Ten a year are needed of one gear wheel that serves both the azimuth and the elevation joint of a sun tracker. Heights are from its seat. It is clamped between that seat and a shaft flange 41 mm across at 13 mm, by four M4 screws on a 32 mm circle at 45°, with a 3 mm dowel at 180° on the same circle and a 19.98 mm shaft through the middle. A 40-tooth pinion, module 0.8, 20°, runs at 48 mm centres between 3.4 and 12.9 mm up and turns twice as fast; its clutch reaches down to 0.9 mm, just above the bar that carries the elevation wheel. Stop pins of 4 × 12 mm stand 5 mm above the top at 25 mm radius: at ±29° for azimuth, 74° and −164° for elevation. Home magnets of 6 × 3 mm lie flush with the top at 24 mm radius, −60° and 105°. Worst loads are 94 N at the teeth and 510 N on a pin. Dry use, unlubricated.

Half speed against 40 teeth means 80 teeth, a 64 mm pitch circle. The toothed rim is 9 mm wide. It stands on a 41 mm hub 4 mm high, because the pinion's clutch hangs below the teeth and must clear whatever the wheel is bolted to.

7075 suits the pressed pins and the small teeth: 94 N over 8.9 mm of shared width gives roughly 30 MPa at the root. Hub, rim and 20 mm bore are turned in one chucking, and the teeth are hobbed on that bore so that they run true. Each tooth is thinned by 0.04 mm for play.

The screws and dowel pass through clear. The four pin holes are 3.98 mm for a press fit and go right through. The two magnet pockets are 6.1 mm wide and 3 mm deep, for glue. Drilling both joints' holes in every wheel keeps it one part, at the price of two unused pin holes and one empty pocket.

The part in FreeCAD (millimetres):

```python
"""Wheel. Its top lies on z = 0 and its seat on z = -13."""

import math
import FreeCAD as App
import Part
from FreeCAD import Vector

PAN_TRAVEL, TILT_TRAVEL = 135, 90
CLEAR = {2: 2.4, 3: 3.4, 4: 4.5, 5: 5.5}
EDGE = 0.4
PRESS = 0.02
MODULE = 0.8
WHEEL_TEETH = 80
BACKLASH = 0.04
WHEEL_FACE = 9
HUB_D = 41
HUB_H = 4
HUB_PCD = 32
DOWEL_CLEAR = 3.1
SHAFT_D = 20
STOP_R = 25
STOP_D = 4
STOP_HEAD_D = 7
OVERTRAVEL = 3
MAGNET_POCKET = 6.1
MAGNET_T = 3
MAGNET_R = 24
HOME_LEAD = 15
STOP_FREE = 180 - OVERTRAVEL - round(math.degrees((STOP_D + STOP_HEAD_D) / 2 / STOP_R))
PAN_STOPS = (STOP_FREE - PAN_TRAVEL, PAN_TRAVEL - STOP_FREE)
TILT_STOPS = (STOP_FREE - TILT_TRAVEL, -STOP_FREE)
MAGNET_ANGLES = (90 - HOME_LEAD - PAN_TRAVEL, 90 + HOME_LEAD)
DOWN = Vector(0, 0, -1)


def polar(radius, angle):
    return Vector(radius * math.cos(math.radians(angle)), radius * math.sin(math.radians(angle)), 0)


HUB_HOLES = [polar(HUB_PCD / 2, 45 + 90 * k) for k in range(4)]
DOWEL_HOLE = Vector(-HUB_PCD / 2, 0, 0)
STOP_HOLES = [polar(STOP_R, a) for a in PAN_STOPS + TILT_STOPS]
MAGNET_HOLES = [polar(MAGNET_R, a) for a in MAGNET_ANGLES]


def gear_outline(teeth):
    """Involute spur teeth, 20 degrees, with a tooth on +x."""
    pitch = MODULE * teeth / 2
    base, root, tip = pitch * math.cos(math.radians(20)), pitch - 1.25 * MODULE, pitch + MODULE
    involute = lambda r: math.sqrt(max(r / base, 1) ** 2 - 1) - math.acos(min(base / r, 1))
    half = lambda r: math.degrees((math.pi * MODULE / 2 - BACKLASH) / (2 * pitch) + involute(pitch) - involute(r))
    edges = []
    for k in range(teeth):
        a, step = k * 360 / teeth, 360 / teeth
        edges += [
            Part.Arc(*[polar(r, a - half(r)) for r in (root, pitch, tip)]).toShape(),
            Part.LineSegment(polar(tip, a - half(tip)), polar(tip, a + half(tip))).toShape(),
            Part.Arc(*[polar(r, a + half(r)) for r in (tip, pitch, root)]).toShape(),
            Part.LineSegment(polar(root, a + half(root)), polar(root, a + step - half(root))).toShape(),
        ]
    return Part.Face(Part.Wire(edges))


def hole(centre, radius, depth=WHEEL_FACE + HUB_H):
    return Part.makeCylinder(radius, depth, centre, DOWN)


wheel = gear_outline(WHEEL_TEETH).extrude(DOWN * WHEEL_FACE)
wheel = wheel.fuse(Part.makeCylinder(HUB_D / 2, WHEEL_FACE + HUB_H, Vector(0, 0, 0), DOWN)).removeSplitter()
wheel = wheel.cut(hole(Vector(0, 0, 0), SHAFT_D / 2)).removeSplitter()
shaft_edges = [
    e for e in wheel.Edges
    if len(e.Vertexes) == 1 and isinstance(e.Curve, Part.Circle) and abs(e.Curve.Radius - SHAFT_D / 2) < 0.01
]
wheel = wheel.makeChamfer(EDGE, shaft_edges)

holes = [hole(p, CLEAR[4] / 2) for p in HUB_HOLES]
holes.append(hole(DOWEL_HOLE, DOWEL_CLEAR / 2))
holes += [hole(p, (STOP_D - PRESS) / 2) for p in STOP_HOLES]
holes += [hole(p, MAGNET_POCKET / 2, MAGNET_T) for p in MAGNET_HOLES]

result = wheel.cut(holes).removeSplitter()
Part.show(result)
```
